A wafer gauge and its drawer need a common base on rubber mounts. Datum: the measuring head's centre, y to the rear, z = 0 at the base's top.

- Below: four mounts with M8 threads at (±120, −350) and (±120, 120).
- Measuring head, 65 kg: four 32 mm posts with M8 threads at (±180, ±125); 5 mm dowels at (−180, −115) and (180, 135).
- Two drawer rails at x = ±70, y −405 to −10, M3 every 75 mm from y = −395. They must lie in one plane.
- Two screw blocks, M4 threads at x = ±18, y = −415 and 55.
- Drawer stops, 8 mm pins, at (−40, −393.5) and (−40, −14.5).
- Converter, M5, at (125, −135) and (125, 65); lead bush, 26 mm, at (150, −200).
- Position sensor, M3, at (−91.5, −50) and (−91.5, −34); cable clips, M4, at (101, −185) and (80, 2).
- A hood leaves 434 mm of width, y −438 to 166.
- Sag under the head: at most 0.1 mm.
- 12 a year.

The front posts stand near the middle of the 470 mm between the mounts and bring about 320 N. A steel plate 400 mm wide and 12.4 mm thick has I = 63,600 mm⁴ and sags 320 × 470³ / (48 × 210,000 × 63,600) = 0.05 mm. Aluminium of that thickness would sag three times as much and miss the limit.

The plate is 590 mm long, enough for mounts, posts and both screw blocks, and stays inside the hood. Its outline is laser-cut from S235. Holes are then drilled, reamed or tapped, and both faces are ground, because the drawer's rails take their straightness and common plane from the top. Nickel plating keeps it from rusting.

Mounts, posts and screw blocks get clearance holes, as they have threads of their own. Rails and converter screw into the plate. The two dowel holes are 5.02 mm, so that the posts can be lifted off. A few small threads hold a position sensor and cable clips.

CAD program (build123d, mm):

```python
"""Gauge stand."""

from functools import cache
from build123d import *

def grid_of(dx, dy, centre=(0, 0)):
    return [(centre[0] + i * dx / 2, centre[1] + j * dy / 2) for i in (-1, 1) for j in (-1, 1)]


def shifted(points, by):
    return [(x + by[0], y + by[1]) for x, y in points]


CLEAR = {2.5: 2.9, 3: 3.4, 4: 4.5, 5: 5.5, 6: 6.6, 8: 9}
CABLE_WAY = 26
DOWEL_SLIP = 0.02
BIG_DOWEL = 5
HOME_SCREWS = ((0, 0), (0, 16))
STAND = (400, 590)
STAND_FRONT = 620
STAND_THICK = 12.4
GAUGE_MOUNTS, GAUGE_WAY = grid_of(240, 470, (0, 935)), (150, 850)
GAUGE_Y = 1050
GAUGE_BOLTS = grid_of(360, 250)
POST_DOWEL = (0, 10)  # from a post's screw; two posts, across the corners, pin the measuring head to the stand
POST_DOWELS = shifted(GAUGE_BOLTS[::3], POST_DOWEL)
DRAWER_TRAVEL, DRAWER_RAILS, DRAWER_RAIL_ENDS, DRAWER_BLOCK_Y = 320, (-70, 70), (645, 1040), 1005
SMALL_RAIL_PITCH = 25
DRAWER_RAIL_HOLES = range(10, 395, 3 * SMALL_RAIL_PITCH)
DRAWER_MOTOR_Y = 1110
LEAD_SCREW_END = 630
END_BLOCK_SCREWS = (-18, 18)
CAM_LEAD_CLIP = (101, 865)
END_SWITCH_CLIP = (80, 1052)
DRAWER_EDGES, OVERRUN, DRAWER_STOP = (DRAWER_BLOCK_Y - 24, DRAWER_BLOCK_Y + 26), 0.5, 8
DRAWER_STOPS = [(-40, DRAWER_EDGES[1] + OVERRUN + DRAWER_STOP / 2), (-40, DRAWER_EDGES[0] - DRAWER_TRAVEL - OVERRUN - DRAWER_STOP / 2)]
CONVERTER_SCREWS, END_SWITCH_AT = ((125, 915), (125, 1115)), (-91.5, 1000)


def level(z):
    return Plane.XY.offset(z)


def block(x0, x1, y0, y1, z0, z1, r=0, mode=Mode.ADD):
    with BuildSketch(level(z0)) as outline:
        with Locations(((x0 + x1) / 2, (y0 + y1) / 2)):
            RectangleRounded(x1 - x0, y1 - y0, r) if r else Rectangle(x1 - x0, y1 - y0)
    extrude(outline.sketch, amount=z1 - z0, mode=mode)


def boss(plane, points, d, height, mode=Mode.ADD):
    with BuildSketch(plane) as circles:
        with Locations(*points):
            Circle(d / 2)
    extrude(circles.sketch, amount=height, mode=mode)


def drill(plane, points, d, depth):
    boss(plane, points, d, -depth, Mode.SUBTRACT)


def drawer_rail_screws():
    return [(x, DRAWER_RAIL_ENDS[0] + y) for x in DRAWER_RAILS for y in DRAWER_RAIL_HOLES]


def end_block_screws():
    return [(x, y) for x in END_BLOCK_SCREWS for y in (LEAD_SCREW_END + 5, DRAWER_MOTOR_Y - 5)]


@cache
def make_gauge_stand():
    """z = 0 is its ground top; the measuring head's centre is at y = 1050."""
    top = level(0)
    with BuildPart() as part:
        block(-STAND[0] / 2, STAND[0] / 2, STAND_FRONT, STAND_FRONT + STAND[1], -STAND_THICK, 0, 8)
        drill(top, [GAUGE_WAY], CABLE_WAY, STAND_THICK)
        drill(top, [*GAUGE_MOUNTS, *shifted(GAUGE_BOLTS, (0, GAUGE_Y))], CLEAR[8], STAND_THICK)
        drill(top, end_block_screws(), CLEAR[4], STAND_THICK)
        drill(top, drawer_rail_screws() + shifted(HOME_SCREWS, END_SWITCH_AT), 3, STAND_THICK)
        drill(top, CONVERTER_SCREWS, 5, STAND_THICK)
        drill(top, DRAWER_STOPS, DRAWER_STOP, STAND_THICK)
        drill(top, shifted(POST_DOWELS, (0, GAUGE_Y)), BIG_DOWEL + DOWEL_SLIP, STAND_THICK)
        drill(top, [CAM_LEAD_CLIP, END_SWITCH_CLIP], 4, STAND_THICK)
    return part.part


result = make_gauge_stand()
```
